Where a robot's 80 mm arm tube enters the shoulder casting, a ring of screw heads would catch sleeves and dirt. Two equal covers, fitted once the tube is in place, hide it; this is one of them.

Heights from the casting's end face:

- The casting is 134 mm across at 0. A step 128.2 mm across and 10 mm high stands on it.
- The step has M3 threads at 5 mm height, at 8° and 172° for one cover and opposite for the other.
- The tube starts at 10 mm. Screw heads at 24 mm stand out to 86.6 mm across.
- Load: a hand's push or grip, no more.
- The outside is smooth, white, and continues the casting's shape down to the tube.
- Quantity: 600 a year.

A light cover with a visible face, 600 times a year, suits injection moulding in white PC-ABS.

The half shell starts flush with the casting at 67 mm radius, rises almost straight for 12 mm, then slopes in to 48 mm radius at 38 mm height. There a flat top 2.5 mm thick closes in to 0.3 mm from the tube. The slope clears the screw heads by more than 7 mm. Outer edges are rounded by 4 mm and inner ones by 1.5, which keeps the wall close to 2.5 mm.

The foot slips over the casting's step with 0.1 to 0.25 mm of play, so the step centres it. Two countersunk M3 screws near the split sit flush and pull the ends in.

The part draws along the tube. The split faces lean by 0.6° for that, and the screw holes, which lie across the draw, take side cores.

The part in CadQuery (millimetres):

```python
"""Lower collar half."""

from math import cos, radians, sin, tan
import cadquery as cq

CAP_WALL = 2.5
TUBE_D = 80
LOWER_COLLAR = ((67, 0), (66.7, 12), (48, 38))  # (radius, height)
COLLAR_BLEND = 4
COLLAR_STEP = 10
COLLAR_ANGLES = (8, 172)
CLEAR = {2.5: 2.7, 3: 3.4, 4: 4.5, 5: 5.5, 6: 6.6, 8: 9}


def polar(r, angle, z=0):
    return cq.Vector(r * cos(radians(angle)), r * sin(radians(angle)), z)


def collar_forms(rows):
    """The solids that a collar's outer and inner face enclose."""
    (r0, _), (r1, z1), (r2, z2) = rows
    neck, forms = TUBE_D / 2 + 0.3, []
    inner = [(r1 - CAP_WALL + 0.15, 0), (r1 - CAP_WALL, z1 - 0.6), (r2 - 1.6, z2 - CAP_WALL), (neck, z2 - CAP_WALL), (neck, z2)]
    corners = cq.selectors.BoxSelector((neck + 1, 1, -1), (r0 + 1, z2 + 1, 1))
    for line, blend in ((rows, COLLAR_BLEND), (inner, COLLAR_BLEND - CAP_WALL)):
        half = cq.Sketch().polygon([(0, 0), *line, (0, z2), (0, 0)]).vertices(corners).fillet(blend)
        forms.append(cq.Workplane("XZ").placeSketch(half).revolve(360, (0, 0, 0), (0, 1, 0)))
    return forms


rows = LOWER_COLLAR
radius, height = rows[0][0], rows[-1][1]

# the split faces have draft
draft = tan(radians(0.6))
half_space = (
    cq.Workplane("YZ")
    .polyline([
        (0.1 - draft, -1),
        (radius + 10, -1),
        (radius + 10, height + 1),
        (0.1 + (height + 1) * draft, height + 1),
    ])
    .close()
    .extrude(radius + 10, both=True)
)

outside, inside = collar_forms(rows)
collar = outside.cut(inside).intersect(half_space)

# Two flush screws hold each half.
for a in COLLAR_ANGLES:
    seat = cq.Plane(origin=polar(radius + 0.2, a, COLLAR_STEP / 2), xDir=(0, 0, 1), normal=polar(1, a))
    collar = collar.copyWorkplane(cq.Workplane(seat)).cskHole(CLEAR[3], 7.2 + 2 * 0.6, 90, depth=4.5 + 0.6)

result = collar
```
